Design the axle that joins a floor robot's drive wheel to its last gear. Measure from the wheel-side face of the ball bearing, which has a 6 mm bore and is 5 mm wide. Toward the gearbox, a plastic gear has to be fixed between 11.2 and 19.6 mm, and a plain bush of 6.2 mm bore supports the end from 20.2 to 22 mm. On the other side a plastic wheel hub bears on the bearing's inner ring and grips the axle over 9 mm, in a blind bore 9 mm deep. The axle goes in from the gearbox side, through the fitted bearing, and the hub is pushed on afterwards. Peak torque is 0.7 N m. A knock can put 80 N upward on the tyre's far edge, 14 mm from the datum. Floors may be wet; 400,000 axles are needed yearly.

At 400,000 a year I head the axle cold from wire: no chips, and the collar is upset instead of being cut from thicker bar. C10C forms well, and zinc plating protects it from damp.

The main diameter is 6 mm, to suit bearing and bush. An 8.2 mm collar rests against the bearing's inner ring, and the hub clamps the ring from the other side, so the wheel is held endways without a clip. This needs room at the floor of the hub's bore: the axle stands 9 mm out of the bearing, so in a bore 9 mm deep an axle 0.1 mm too long would meet the floor first and leave the ring loose. I therefore ask the hub's designer for a bore 9.5 mm deep, which leaves a gap of 0.5 mm; a shorter axle would give one too, but at the cost of the 9 mm of grip.

The hub's end has to pass through the 6 mm bore with its knurl, so it is necked to 5.6 mm. There, 80 N at 14 mm makes 1,120 N mm / 17.2 mm³ = 65 MPa, which is low for this steel.

Knurls under hub and gear carry the torque in the plastic. Both ends are tapered to start the pressed parts straight. The axle is 31 mm long.

The part in FreeCAD (millimetres):

```python
"""Wheel axle. The knurls under the hub and under the gear are not drawn. z points toward the gearbox; the bearing's wheel-side face is at z = -9."""

import FreeCAD as App
import Part
from FreeCAD import Vector

CASE_TOP = 13
AXLE_END_D = 5.6
BEARING_Z = -9

AXLE_PROFILE = [(0, -18), (2.4, -18), (AXLE_END_D / 2, -17.4), (AXLE_END_D / 2, BEARING_Z), (3, BEARING_Z + 0.4), (3, -4), (4, -4), (4.1, -3), (4, -2), (3, -2), (3, 12.6), (2.6, CASE_TOP), (0, CASE_TOP)]


def lathe(profile):
    """Revolves a profile of (radius, level) about the z axis."""
    points = [Vector(radius, 0, level) for radius, level in profile]
    face = Part.Face(Part.makePolygon(points + points[:1]))
    return face.revolve(Vector(0, 0, 0), Vector(0, 0, 1), 360)


axle = lathe(AXLE_PROFILE)

result = axle
Part.show(result)
```
